We need the liner in which a hydraulic valve's main poppet slides and shuts. It stands in an iron cavity of 22.225 mm diameter, 28 deep, with a 16 mm inlet in the floor and a flat head closing the top.

Take the cavity's floor as datum. A tank gallery surrounds the cavity from 7 to 16.5 mm. The poppet is 15.98 in diameter and 17.5 long, with a 45° bevel that seats at 15.6 diameter, 6.1 mm up. It rises 5.2 mm.

Oil at 350 bar comes from the inlet and also fills the room above the poppet; the gallery is near tank pressure. Seals available: a 19 x 1.5 O-ring for the floor, and a 20 x 1.5 ring with a 1 mm back-up ring for the side. Flow is 60 l/min, the life a million landings, and the sleeve must pull out for service. Quantity: 3,000 a year.

A million metal landings call for a hard seat, so the sleeve is 100Cr6, turned, cross drilled, hardened to 60 HRC, then ground outside and in the bore.

At 27.9 mm it is 0.1 shorter than the cavity. The ring round its 18.4 mm foot is squeezed in a 1.15 mm gap and pushes the sleeve up against the head, so the head never has to clamp it.

The seat is a narrow 45° cone from 15.2 to 15.6 mm. Above it an undercut, 17 mm in diameter and 2 wide, gives the bore's grinding wheel a run-out. Four round 7.5 mm windows face the gallery. The lifted poppet clears about their lower half, some 85 mm², which 60 l/min passes at 12 m/s.

The side ring's groove is 3 wide, with room for the back-up ring on the gallery side. It leaves 2 mm of wall: 35 x (10² + 8²)/(10² - 8²) = 159 MPa at most, at the bore, low for this steel. The top edge is coned so that the side rings slip on over it.

The part in build123d (millimetres):

```python
"""Sleeve. z = 0 is its foot, which stands 0.1 above the cavity's floor."""

from build123d import *

SLEEVE_RING = (20, 1.5)
RING_GROOVE_W = 2
BACK_UP_T = 1
BACKED_GROOVE_W = RING_GROOVE_W + BACK_UP_T
BREAK = 0.2
EDGE = 0.5
SLIP = 0.03
LEAD_IN = (0.4, 0.7)
CAVITY_D = 22.225
CAVITY_DEPTH = 28
SLEEVE_L = CAVITY_DEPTH - 0.1  # the ring under its foot keeps it up against the head
FOOT_D, FOOT_L = 18.4, 1.05
SLEEVE_SEAT_Z, SLEEVE_SEAT_D, THROAT_D = 6, 15.6, 15.2
UNDERCUT_D, UNDERCUT_W, SLEEVE_GROOVE_Z = 17, 2, 20
WINDOWS, WINDOW_D, WINDOW_Z = 4, 7.5, 10.5
POPPET_D = 16
UP = (Align.CENTER, Align.CENTER, Align.MIN)


def spin(outline, on=Plane.XY, mode=Mode.ADD, arc=360):
    """Revolves an outline of (diameter, z) about the normal of a plane."""
    with BuildSketch(Plane(on.origin, x_dir=on.x_dir, z_dir=-on.y_dir)) as section:
        Polygon(*[(d / 2, z) for d, z in outline], align=None)
    revolve(section.sketch, Axis(on.origin, on.z_dir), arc, mode=mode)


def groove(root_d, outer_d, z, width=RING_GROOVE_W):
    spin([(root_d, z), (outer_d, z), (outer_d, z + width), (root_d, z + width)], mode=Mode.SUBTRACT)


def sleeve_outlines(stock=0):
    """Outside and inside from the foot up, with stock on the faces that are ground."""
    d, bore, top, (dr, dz) = CAVITY_D - SLIP + stock, POPPET_D - stock, SLEEVE_L + stock / 2, LEAD_IN
    seat_foot = SLEEVE_SEAT_Z - (SLEEVE_SEAT_D - stock - THROAT_D) / 2
    return ([(FOOT_D - 2 * BREAK, 0), (FOOT_D, BREAK), (FOOT_D, FOOT_L), (d - BREAK - stock, FOOT_L), (d, FOOT_L + BREAK + stock),
             (d, top - dz - stock), (d - 2 * dr - stock, top)],
            [(THROAT_D, 0), (THROAT_D, seat_foot), (SLEEVE_SEAT_D - stock, SLEEVE_SEAT_Z), (bore, SLEEVE_SEAT_Z),
             (bore, top - EDGE - stock), (bore + 2 * (EDGE + stock), top)])


outside, inside = sleeve_outlines()
with BuildPart() as sleeve:
    spin(outside + inside[::-1])
    groove(SLEEVE_SEAT_D, UNDERCUT_D, SLEEVE_SEAT_Z, UNDERCUT_W)
    groove(SLEEVE_RING[0], CAVITY_D, SLEEVE_GROOVE_Z, BACKED_GROOVE_W)
    with Locations((0, 0, WINDOW_Z)), PolarLocations(0, WINDOWS):
        Cylinder(WINDOW_D / 2, CAVITY_D, rotation=(0, 90, 0), align=UP, mode=Mode.SUBTRACT)

result = sleeve.part
```
